Grippers bolt to this end piece of a robot arm, which carries 12 kg and a peak of 70 N m; 1,000 are needed a year, proof against water jets. With z = 0 at the tool face, that face follows ISO 9409-1-50-4-M6 (63 mm pad, 31.5 mm recess, four M6 and a 6 mm pin hole on 50 mm), and an M8 panel socket with a 9 mm hexagon points outward at z 15.5 on the pin hole's side. Toward the arm an 85 mm light ring with an 80 mm bore starts at z 22, a 78 mm circuit board on four spokes, 11 mm wide, rests at z 24.5 with three M3 screws on 52 mm, and the arm's end piece bears at z 31, centred by a 60 mm recess 2 mm deep, with holes for eight M4 screws and a 3 mm dowel on 52 mm.

The standard face and the arm's seat must be true to each other, so I turn the piece from one 6061-T6 bar and then drill and mill it.

A sleeve of 59.98 mm outside and 44 mm bore rises from the 85 mm body to z 31 and carries the load past light ring and board. Its 8 mm wall puts the M4 threads in the middle, with 2 mm of metal on each side. Four gaps, 12 mm wide, let the board's spokes through at z 24.5 and leave four posts with two screws each.

A 2 mm lip, 79.8 mm across, centres the light ring. The bore stops at z 10, which leaves a 3 mm floor over the tool recess and room behind the M8 socket for its lead. The socket's hexagon sits in an 11 mm spot face.

The part in CadQuery (millimetres):

```python
"""Tool flange. As in the brief, z rises toward the arm, but here the tool face lies at z = -40.5: add 40.5 to get the brief's heights."""

import math
import cadquery as cq

TOOL_LENGTH = 106
LEAD = 0.5  # lead-in chamfers
PLAY = 0.04  # pilots lie this much under their bores
DOWEL = 3
DOWEL_L = 12
DOWEL_PROUD = 4
BOARD_T = 1.6
BOARD_SCREW = 6
PITCH = {3: 0.5, 4: 0.7, 6: 1}
TAP_DRILL = {3: 2.5, 4: 3.3, 6: 5}


def circle(d, count, first=0.0):
    """Evenly spaced points on a pitch circle."""
    angles = [math.radians(first + 360 * k / count) for k in range(count)]
    return [(d / 2 * math.cos(a), d / 2 * math.sin(a)) for a in angles]


D, FACE, SEAM = 85, 56, 9.5  # the small joint
Z_JOINT_SOCKET = -FACE - SEAM  # the shoulder of the link that the output carries
TOOL_BODY_H, LIGHT_H, LIGHT_WALL, LIGHT_LIP, TOOL_EDGE = 9.5, 9, 2.5, 2, 2.5
PAD_D, PAD_H, RECESS_D, RECESS_H, TOOL_PCD, TOOL_M, TOOL_PIN = 63, 6.5, 31.5, 7, 50, 6, 6  # ISO 9409-1-50-4-M6
TOOL_THREAD, TOOL_PIN_DEPTH, TOOL_MOUTH, TOOL_PIN_HOLE = 8, 6.5, 7, circle(TOOL_PCD, 1, 180)
Z_LIGHT, Z_TOOL = -TOOL_BODY_H - LIGHT_H, -TOOL_LENGTH - Z_JOINT_SOCKET
Z_SOCKET = -25
SOCKET_M = 8
SOCKET_SEAT = 41.5
SOCKET_SPOT = 11
SLEEVE_D = 60
SLEEVE_BORE = 44
Z_TOOL_FLOOR = -30.5
SLEEVE_PCD = 52
SLEEVE_M = 4
SLEEVE_THREAD = 8
FLOOR_CHAMFER = 3
Z_TOOL_BOARD = Z_LIGHT + LIGHT_LIP + 0.5
SPOKE_GAP = 12
TOOL_HOLES, TOOL_SCREWS, TOOL_DOWEL, TOOL_BOARD_SCREWS = circle(TOOL_PCD, 4, 45), circle(SLEEVE_PCD, 8, 22.5), circle(SLEEVE_PCD, 1, 45), circle(SLEEVE_PCD, 4, 270)[:3]


def chamfered(corners):
    """The corners (d, z) or (d, z, chamfer) of a half section, as points (r, z)."""
    plain, points = [cq.Vector(c[0] / 2, c[1]) for c in corners], []
    for k, corner in enumerate(corners):
        ways = [plain[k - 1], plain[(k + 1) % len(plain)]] if len(corner) > 2 else []
        points += [plain[k] + (way - plain[k]).normalized() * corner[2] for way in ways] or [plain[k]]
    return [(p.x, p.y) for p in points]


def drilled_depth(m, thread):
    return thread + 3 * PITCH[m]


def tap(body, points, z, m, thread):
    """Blind tapped holes: the thread at its major diameter, the tap drill three pitches further."""
    face = cq.Workplane("XY", origin=(0, 0, z))
    return body.copyWorkplane(face).pushPoints(points).cboreHole(TAP_DRILL[m], m, thread, drilled_depth(m, thread))


def thread_for(m, reach):
    """The depth of thread under a screw that reaches so far in."""
    return math.ceil(2 * (reach + 1.5 * PITCH[m])) / 2


LIGHT_BORE = D - 2 * LIGHT_WALL


def tool_flange_section():
    z, lip = Z_TOOL + PAD_H, Z_LIGHT + LIGHT_LIP
    return [(0, Z_TOOL + RECESS_H), (RECESS_D, Z_TOOL + RECESS_H), (RECESS_D, Z_TOOL, LEAD), (PAD_D - PLAY / 2, Z_TOOL, LEAD), (PAD_D - PLAY / 2, z), (D, z, TOOL_EDGE), (D, Z_LIGHT),
            (LIGHT_BORE - 0.2, Z_LIGHT), (LIGHT_BORE - 0.2, lip, LEAD), (SLEEVE_D - PLAY / 2, lip), (SLEEVE_D - PLAY / 2, -TOOL_BODY_H, LEAD), (SLEEVE_BORE, -TOOL_BODY_H), (SLEEVE_BORE, Z_TOOL_FLOOR, FLOOR_CHAMFER), (0, Z_TOOL_FLOOR)]


def make_tool_flange():
    flange = cq.Workplane("XZ").polyline(chamfered(tool_flange_section())).close().revolve(360, (0, 0), (0, 1))

    # tool face
    tool_face = cq.Workplane(cq.Plane((0, 0, Z_TOOL), (1, 0, 0), (0, 0, -1)))
    flange = (
        flange.copyWorkplane(tool_face)
        .pushPoints(TOOL_HOLES)
        .cskHole(TOOL_M, TOOL_MOUTH, 90, TOOL_THREAD)
        .copyWorkplane(tool_face)
        .pushPoints(TOOL_HOLES)
        .hole(TAP_DRILL[TOOL_M], drilled_depth(TOOL_M, TOOL_THREAD))
        .copyWorkplane(tool_face)
        .pushPoints(TOOL_PIN_HOLE)
        .cskHole(TOOL_PIN, TOOL_MOUTH, 90, TOOL_PIN_DEPTH)
    )

    # sleeve
    flange = tap(flange, TOOL_SCREWS, -TOOL_BODY_H, SLEEVE_M, SLEEVE_THREAD)
    flange = (
        flange.copyWorkplane(cq.Workplane("XY", origin=(0, 0, -TOOL_BODY_H)))
        .pushPoints(TOOL_DOWEL)
        .hole(DOWEL - PLAY / 2, DOWEL_L - DOWEL_PROUD)
    )
    for length, width in ((D, SPOKE_GAP), (SPOKE_GAP, D)):
        gap = cq.Workplane("XY", origin=(0, 0, Z_TOOL_BOARD)).rect(length, width).extrude(LIGHT_H)
        flange = flange.cut(gap)
    flange = tap(flange, TOOL_BOARD_SCREWS, Z_TOOL_BOARD, 3, thread_for(3, BOARD_SCREW - BOARD_T))

    # socket in the side
    return (
        flange.copyWorkplane(cq.Workplane("ZY", origin=(-D / 2, 0, Z_SOCKET)))
        .pushPoints([(0, 0)])
        .cboreHole(SOCKET_M, SOCKET_SPOT, D / 2 - SOCKET_SEAT, D / 2 - SLEEVE_BORE / 2 + FLOOR_CHAMFER)
    )


result = make_tool_flange()
```
